- Turning link between a robot's base and its shoulder. Datum: vertical waist axis, table z = 0, x forward, y left.
- Below: a drive flange, 142 mm across, top face z = 68, spigot 112 × 3, twelve M5 screws on a 132 circle. Its 60 mm square motor stands up to z = 197.
- The fixed base drum is 235 across at its top, z = 131; falling dust must stay out.
- Shoulder axis: along y at x = 100, z = 300. Reducer face y = 60, pilot 115, twelve M5 on 132.
- Its input shaft needs a 52 × 7 bearing at y = −125. A 60 mm square motor, axis x = 9.6, z = 263.5, reaches from there to y = 1 and drives a belt outside.
- Wires rise from the base to the shoulder; their plugs must be reachable.
- Waist end stop: a steel dog that meets a buffer on the base. Its bar, 58 mm long and 8 high, is let into the link's lower rim from z = 128 to 136, on two M6 screws at x = 130, y = ±23.
- Shoulder torque: 82 N m steady, 315 peak. The 45 kg robot hangs from this part.
- 1,000 a year.

Two motors, a wire way and two opposed shoulder seats have to share one hollow body, so I cast it in A356 in sand, with a core for the inside and walls of 7 mm. It is machined from five sides.

A 143 mm column reaches down to the drive flange and leaves the space round it free for wires. The skirt has a 244 mm bore and ends at z = 128, so it overlaps the drum by 3 mm. The gap of about 4.6 mm all round sheds falling dust but is no seal.

The barrel is oval, 73 mm in radius round the shoulder and 63 round the motor. Its 10 mm end wall takes the bearing in a 7 mm deep seat and leaves a 3 mm lip behind it. The motor goes in through a window in that wall.

A 78 × 82 mm opening at the rear gives access to the plugs. On top, a flat pad at z = 348 has two M8 threads 64 mm apart for eye bolts.

The model, in build123d:

```python
"""Turret. S is the waist axis, L the shoulder axis."""

import math
from collections import namedtuple
from functools import cache
from build123d import *

SHOULDER_OFFSET, SHOULDER_HEIGHT = 100, 300
Thread = namedtuple("Thread", "pitch core clear head")
METRIC = {3: Thread(0.5, 2.5, 3.4, 5.5), 4: Thread(0.7, 3.3, 4.5, 7), 5: Thread(0.8, 4.2, 5.5, 8.5), 6: Thread(1, 5, 6.6, 10), 8: Thread(1.25, 6.8, 9, 13), 10: Thread(1.5, 8.5, 11, 16)}
METRIC[12] = Thread(1, 11, 12.4, 15)  # the fine thread of sockets and air unions
METRIC[20] = Thread(1.5, 18.5, 20.5, 20)  # the fine thread of the service plugs
DRAFT = 1.5
STOCK = 2.5  # on the machined faces of castings
TIGHT = 0.01
LEAD_IN = 0.5
HOME_PIN = 4  # a gauge pin through two reamed holes sets each axis to its zero


def polar(r, angle, centre=(0, 0)):
    return centre[0] + r * math.cos(math.radians(angle)), centre[1] + r * math.sin(math.radians(angle))


def bolt_circle(d, count, first=0, centre=(0, 0)):
    return [polar(d / 2, first + 360 * k / count, centre) for k in range(count)]


def grid(first, second):
    return [(a, b) for a in first for b in second]


def oblong(a0, a1, b0, b1, r):
    """A rectangle with round corners, as four circles (a, b, r)."""
    return [(a0 + r, b0 + r, r), (a1 - r, b0 + r, r), (a1 - r, b1 - r, r), (a0 + r, b1 - r, r)]


def slot(at, d, travel, angle=0):
    return [(*polar(way * travel, angle, at), d / 2) for way in (-1, 1)]


def swung(points, angle, centre=(0, 0)):
    """Points or circles turned by an angle and moved to a centre."""
    return [(*polar(math.hypot(a, b), angle + math.degrees(math.atan2(b, a)), centre), *rest) for a, b, *rest in points]


Reducer = namedtuple("Reducer", "outer ring spline length outer_circle outer_count screw inner_circle inner_count pilot out_pilot bore shaft shaft_out cup")
SIZE_32 = Reducer(142, 22, 110, 40, 132, 12, 5, 100, 16, 115, 85, 36, 45, 18, 80)
PILOT_DEPTH = 3.5


def outer_holes(size, centre=(0, 0)):
    return bolt_circle(size.outer_circle, size.outer_count, 180 / size.outer_count, centre)


ARM_PLATE_SCREWS, ARM_MOTOR_WINDOW = grid((-11, 11), (-38, 38)), oblong(-33, 33, -32, 32, 7)
Bearing = namedtuple("Bearing", "bore outer width split")
BEARING_6808 = Bearing(40, 52, 7, 44.4)
Tube = namedtuple("Tube", "outer bore seat")
GUARD, GUARD_AT = Tube(24, 18, 21), (39.5, 0)  # the harness turns back between the pulleys in this sleeve, so that the belt lifts off over it
BRIDGE_POSTS = grid([18], (-33, 33))
BEARING_KEEPERS = [polar(30, 105), polar(30, -105)]
S_SEAT, S_FLANGE = 18, 10
S_RING = S_SEAT + SIZE_32.length
LOOP_R, LOOP_ANGLE = 93, 138  # where the S loop is tied, on base and turret
LOOP_SADDLE = polar(LOOP_R, LOOP_ANGLE)
STOP_R = 130
DOG_LENGTH, DOG_BAR, DOG_SCREWS = 58, 8, grid([STOP_R], (-23, 23))
S_HOME = [polar(STOP_R, 200)]
L_AXIS = (SHOULDER_OFFSET, SHOULDER_HEIGHT)
SKIRT_R, SKIRT_BORE, SKIRT_BOTTOM, SKIRT_TOP = 139, 244, 128, 149
COLUMN_FOOT, LOOP_BOSS = S_RING + S_FLANGE, 124
NECK = [(154, 4, 126, 118, 118), (161, 14, 114, 97, 97), (174, 21, 108, 80, 88), (198, 25, 107, 60, 86), (232, 33, 99, 50, 84), (264, 46, 82, 43, 80)]  # z, centre x, half length, widths to each side
BARREL_R, BARREL_FACE, BARREL_RIM, BARREL_WEB, WEB = 73, 60, -135, -125, 10
L_BELT_CENTRES, L_BELT_ANGLE = 97.5, 202
L_MOTOR = polar(L_BELT_CENTRES, L_BELT_ANGLE, L_AXIS)
BARREL = [(*L_AXIS, BARREL_R), (*L_MOTOR, 63)]
LIFTING_EYES, LIFTING_PAD = grid([20], (-32, 32)), 348  # for two DIN 580 M8 eye bolts, over the centre of gravity of the folded arm
SIDE_RIBS, SIDE_RIB_HOLES, SIDE_RIB_FACE = (-88, -64), (171, 213), BARREL_FACE - 0.5  # two tapped ribs for the user's equipment
VENT_PLUG, VENT_SEAT = (106, -64), 369.5
HATCH_X, HATCH_HALF, HATCH_Z, HATCH_TOP = -96, 56, 214, 266
HATCH_SCREWS = grid((-47, 47), (-42, 0, 42))
TIE_BAR_X, TIE_BAR_Z = -88, 186
TURRET_EARTHS, TURRET_EARTH_SEAT = grid((-10, 10), [246]), HATCH_X + 11  # on a ledge behind the hatch
TURRET_WALL = 7
SHOULDER_FLUTES = [(polar(r - 9, angle, (x, z)), angle) for (x, z, r), angles in zip(BARREL, ((0, 100), (185, 280))) for angle in angles]
WAYS = {"+X": (1, 0, 0), "-X": (-1, 0, 0), "+Y": (0, 1, 0), "-Y": (0, -1, 0), "+Z": (0, 0, 1), "-Z": (0, 0, -1)}


def sign(up):
    return 1 if up[0] == "+" else -1


def spot(up, level, at=(0, 0)):
    a, b = at
    return Vector({"X": (level, a, b), "Y": (a, level, b), "Z": (a, b, level)}[up[-1]])


def seat(up, level, at=(0, 0), turn=0):
    """The place of a part that stands on a face; turn is the angle of its x axis among the face's coordinates."""
    return Location(Plane(spot(up, level, at), x_dir=spot(up, 0, polar(1, turn)), z_dir=WAYS[up]))


def tangents(outline, grow=0):
    """An outline is a band laid anticlockwise round circles (a, b, r); r < 0 is an inside corner. Gives each arc's start, middle and end."""
    normals = []
    for (a, b, r), (a2, b2, r2) in zip(outline, outline[1:] + outline[:1]):
        normals.append(math.degrees(math.atan2(b2 - b, a2 - a) - math.acos((r - r2) / math.hypot(a2 - a, b2 - b))))
    arcs = []
    for (a, b, r), start, end in zip(outline, normals[-1:] + normals, normals):
        sweep = (end - start) % 360 if r > 0 else -((start - end) % 360)
        arcs.append([polar(r + grow, start + sweep * share, (a, b)) for share in (0, 0.5, 1)])
    return arcs


def band(outline, up, level, grow=0):
    if len(outline) == 1:
        return Wire.make_circle(outline[0][2] + grow, Plane(seat(up, level, outline[0][:2], 200)))
    arcs = [[spot(up, level, p) for p in arc] for arc in tangents(outline, grow)]
    return Wire([edge for arc, after in zip(arcs, arcs[1:] + arcs[:1]) for edge in (Edge.make_three_point_arc(*arc), Edge.make_line(arc[2], after[0]))])


def prism(outline, axis, start, end, grow=0):
    return Solid.extrude(Face(band(outline, "+" + axis[-1], start, grow)), spot(axis, end - start))


def drafted(outline, axis, parting, *ends, grow=0, edge=0, draft=DRAFT):
    """A prism that narrows from the parting to one end or to two, with these ends' edges rounded."""
    levels = sorted([parting, *ends])
    solid = Solid.make_loft([band(outline, "+" + axis, v, grow - abs(v - parting) * math.tan(math.radians(draft))) for v in levels], ruled=True)
    rims = [e for e in solid.edges() if any(all(abs((e @ t).dot(spot(axis, 1)) - v) < 1e-4 for t in (0, 0.5)) for v in ends)]
    return solid.fillet(edge, rims) if edge else solid


def rod(d, axis, start, end, at=(0, 0)):
    return Solid.make_cylinder(d / 2, abs(end - start), Plane(seat("+" + axis[-1], min(start, end), at, 200)))


def turned(profile, place=Location()):
    """A solid of revolution about z from its corners (diameter, z)."""
    return Solid.revolve(Face(Wire.make_polygon([(d / 2, 0, z) for d, z in profile])), 360, Axis.Z).moved(place)


def blended(first, second, radius):
    """Two solids as one, with a cast fillet where they meet."""
    both = first + second
    return both.fillet(radius, new_edges(first, second, combined=both))


def cut(*solids):
    add(solids, mode=Mode.SUBTRACT)


def lightened(outline, by):
    return [(a, b, r - by) for a, b, r in outline]


Flat = namedtuple("Flat", "up level outline clear", defaults=[STOCK + 6])  # a face or pocket floor, free for `clear` above it
Bore = namedtuple("Bore", "up level at d depth lead", defaults=[LEAD_IN])
Reamed = namedtuple("Reamed", "up level points d depth")
Tapped = namedtuple("Tapped", "up level points d depth")
Spotfaced = namedtuple("Spotfaced", "up level points d clear")  # counterbores: level is the seat of the head
REAM_STOCK, REAM_RUN_OUT, TAP_RUN_OUT = 0.2, 1, 2  # the last in pitches


def cutters(feature):
    up, level, out = feature.up, feature.level, sign(feature.up)
    if isinstance(feature, Flat):
        return [prism(feature.outline, up, level, level + out * feature.clear)]
    if isinstance(feature, Bore):
        d, lead = feature.d, feature.lead
        mouth = [(d, -lead), (d + 2 * lead, 0)] if lead else [(d, 0)]
        return [turned([(0, -feature.depth), (d, -feature.depth), *mouth, (0, 0)], seat(up, level, feature.at, 200))]
    if isinstance(feature, Spotfaced):
        return [rod(feature.d, up, level, level + out * feature.clear, at) for at in feature.points]
    d, depth = feature.d, feature.depth
    foot = [(0, -depth)]
    if isinstance(feature, (Tapped, Reamed)):
        core, more = (METRIC[d].core, TAP_RUN_OUT * METRIC[d].pitch) if isinstance(feature, Tapped) else (round(d - REAM_STOCK, 1), REAM_RUN_OUT)
        foot = [(0, -depth - more), (core, -depth - more), (core, -depth)]
    return [turned([*foot, (d, -depth), (d, 0), (0, 0)], seat(up, level, at, 200)) for at in feature.points]


def machine(features):
    for feature in features.values():
        cut(*cutters(feature))


def belt_web(level, axis, motor, angle):
    """What the wall under an arm belt carries: the shaft's far bearing, the motor plate and the cable bridge"""
    threads = [*swung(ARM_PLATE_SCREWS, angle, motor), *swung(BRIDGE_POSTS + BEARING_KEEPERS, angle, axis)]
    return {
        "far bearing seat": Bore("-Y", level, axis, BEARING_6808.outer - TIGHT, BEARING_6808.width),
        "shaft passage": Bore("-Y", level + BEARING_6808.width, axis, 48, WEB - BEARING_6808.width + 1, 0),
        "plate, post and keeper threads": Tapped("-Y", level, threads, 4, WEB + 2),
        "guard seat": Bore("-Y", level, polar(GUARD_AT[0], angle, axis), GUARD.seat, WEB + 1),
    }


def web_openings(level, axis, motor, angle):
    return [rod(42, "Y", level - 8, level + WEB + 4, axis), prism(swung(ARM_MOTOR_WINDOW, angle, motor), "Y", level - 8, level + WEB + 4)]


def neck(rows, wall=0):
    """Each section is two half ellipses that meet in the parting."""

    def section(z, x, half_length, near, far):
        return Wire([Edge.make_ellipse(half_length - wall, width - wall, Plane((x, 0, z), x_dir=(side, 0, 0)), 0, 180) for side, width in ((1, near), (-1, far))])

    return Solid.make_loft([section(*row) for row in rows])


def turret_column():
    """Reaches down into the base and stands on the drive flange of S; beside it the boss for the loop's saddle"""
    foot = COLUMN_FOOT - STOCK
    return [turned([(0, foot), (143, foot), (146, 148), (156, 153), (156, 160), (0, 166)]), drafted([(*LOOP_SADDLE, 15)], "Z", 153, LOOP_BOSS - STOCK, draft=4)]


@cache
def turret_skin():
    shoulder = blended(neck([(SKIRT_TOP - 1, 0, 130, 128, 128), *NECK]), drafted(BARREL, "Y", 0, BARREL_RIM - STOCK, BARREL_FACE + STOCK), 18)
    with BuildPart() as skin:
        with BuildSketch(Plane.XZ) as skirt:
            Polygon((0, SKIRT_BOTTOM - STOCK - 4), (0, SKIRT_TOP + 22), (-SKIRT_R, SKIRT_TOP + 2), (-SKIRT_R, SKIRT_BOTTOM - STOCK), align=None)
            fillet(skirt.vertices().group_by(Axis.X)[0].sort_by(Axis.Y)[-1], 7)
        revolve(axis=Axis.Z)
        add(shoulder)
        add(drafted(oblong(HATCH_X - STOCK - 1.5, 0, SKIRT_TOP - 10, HATCH_TOP, 8), "Y", 0, -HATCH_HALF, HATCH_HALF, edge=3))
        add(drafted(slot((SHOULDER_OFFSET, SHOULDER_HEIGHT - BARREL_R), 18, 6, 90), "Y", 0, BARREL_FACE + STOCK))  # lug under the barrel
        add(drafted(oblong(LIFTING_EYES[0][0] - 12, LIFTING_EYES[0][0] + 12, LIFTING_PAD - 26, LIFTING_PAD + STOCK, 3), "Y", 0, -45, 45, edge=2))
        for x in SIDE_RIBS:
            add(drafted(oblong(x - 7, x + 7, SKIRT_TOP, SIDE_RIB_HOLES[1] + 9, 5), "Y", HATCH_HALF - 4, SIDE_RIB_FACE, edge=1.5, draft=5))
    return skin.part


@cache
def turret_hollow():
    """The underside of the skirt."""
    return turned([(0, 38), (SKIRT_BORE + 3, 42), (SKIRT_BORE, 140), (SKIRT_BORE - 10, 146), (0, 164)])


@cache
def turret_room():
    with BuildPart() as room:
        add(neck([(160, *NECK[2][1:]), *NECK[2:]], TURRET_WALL))
        add(turned([(0, 55), (105, 55), (107, 84), (126, 96), (128, 170), (0, 170)]))
        add(drafted(BARREL, "Y", 0, BARREL_WEB + WEB, BARREL_FACE - 14, grow=-TURRET_WALL, edge=4))
        add(drafted([(*L_MOTOR, 54)], "Y", 30, BARREL_FACE - 6, edge=4) - rod(2 * BARREL_R, "Y", 0, BARREL_FACE, L_AXIS))
        add(rod(SIZE_32.pilot - 2 * STOCK, "Y", 30, BARREL_FACE + 8, L_AXIS))
        add(drafted(BARREL, "Y", BARREL_RIM - 8, BARREL_WEB - STOCK, grow=-16))
        add(web_openings(BARREL_WEB, L_AXIS, L_MOTOR, L_BELT_ANGLE))
        add(drafted(oblong(HATCH_X + 13, 0, 163, HATCH_TOP - TURRET_WALL, 8), "Y", 0, TURRET_WALL - HATCH_HALF, HATCH_HALF - TURRET_WALL, edge=3))
        add(prism(oblong(-88, -40, -26, 36, 14), "Z", 100, 175))  # the harness comes up here
        add(prism(oblong(-39, 39, HATCH_Z - 41, HATCH_Z + 41, 8), "X", HATCH_X - 10, HATCH_X + 22))
        cut(prism(oblong(TIE_BAR_X - 5, TIE_BAR_X + 4.5, TIE_BAR_Z - 4, TIE_BAR_Z + 4, 3), "Y", -42, 42))
        cut(prism(oblong(TURRET_EARTH_SEAT - STOCK, TURRET_EARTH_SEAT + 9, TURRET_EARTHS[0][1] - 7, HATCH_TOP, 3), "Y", -19, 19))
        cut(*[drafted([(*at, 10)], "Z", LIFTING_PAD, LIFTING_PAD - 23, edge=3, draft=3) for at in LIFTING_EYES])
    return room.part


TURRET_CUTS = {
    "column foot": Flat("-Z", COLUMN_FOOT, [(0, 0, 80)]),
    "motor flange pilot": Bore("-Z", COLUMN_FOOT, (0, 0), 112, PILOT_DEPTH),
    "skirt rim": Flat("-Z", SKIRT_BOTTOM, [(0, 0, SKIRT_R + 5)]),
    "saddle seat": Flat("-Z", LOOP_BOSS, [(*LOOP_SADDLE, 16)]),
    "reducer S threads": Tapped("-Z", COLUMN_FOOT, outer_holes(SIZE_32), 5, 10),
    "saddle thread": Tapped("-Z", LOOP_BOSS, [LOOP_SADDLE], 4, 8),
    "dog slot": Flat("-Z", SKIRT_BOTTOM + DOG_BAR, oblong(STOP_R - 19, STOP_R + 16, -DOG_LENGTH / 2, DOG_LENGTH / 2, 5.5), DOG_BAR),
    "dog threads": Tapped("-Z", SKIRT_BOTTOM + DOG_BAR, DOG_SCREWS, 6, 10.5),
    "home pin hole": Reamed("-Z", SKIRT_BOTTOM, S_HOME, HOME_PIN, 26),
    "barrel face": Flat("+Y", BARREL_FACE, oblong(-62, 184, 199, 384, 12)),
    "reducer L pilot": Bore("+Y", BARREL_FACE, L_AXIS, SIZE_32.pilot, 15),
    "reducer L threads": Tapped("+Y", BARREL_FACE, outer_holes(SIZE_32, L_AXIS), 5, 11.5),
    "side rib threads": Tapped("+Y", SIDE_RIB_FACE, grid(SIDE_RIBS, SIDE_RIB_HOLES), 4, 6),
    "cover rim": Flat("-Y", BARREL_RIM, BARREL),
    "belt pocket": Flat("-Y", BARREL_WEB, lightened(BARREL, 14), 11),
    **belt_web(BARREL_WEB, L_AXIS, L_MOTOR, L_BELT_ANGLE),
    "cover threads": Tapped("-Y", BARREL_RIM, [at for at, _ in SHOULDER_FLUTES], 4, 8.5),
    "hatch face": Flat("-X", HATCH_X, oblong(-66, 66, HATCH_Z - 50, HATCH_TOP + 10, 10)),
    "hatch threads": Tapped("-X", HATCH_X, swung(HATCH_SCREWS, 0, (0, HATCH_Z)), 4, 8.5),
    "earth seat": Flat("-X", TURRET_EARTH_SEAT, oblong(-28, 28, HATCH_Z + 16, HATCH_Z + 40, 9), 4),
    "earth threads": Tapped("-X", TURRET_EARTH_SEAT, TURRET_EARTHS, 4, 11),
    "vent plug seat": Spotfaced("+Z", VENT_SEAT, [VENT_PLUG], 20, 6),
    "vent plug thread": Tapped("+Z", VENT_SEAT, [VENT_PLUG], 5, 10),
    "lifting pad": Flat("+Z", LIFTING_PAD, slot((LIFTING_EYES[0][0], 0), 26, 48, 90)),
    "eye bolt threads": Tapped("+Z", LIFTING_PAD, LIFTING_EYES, 8, 15),
}

with BuildPart() as turret:
    add(turret_skin())
    cut(turret_hollow())
    cut(*cutters(TURRET_CUTS["skirt rim"]))
    add(turret_column())
    cut(turret_room())
    machine({name: feature for name, feature in TURRET_CUTS.items() if name != "skirt rim"})

result = turret.part
```
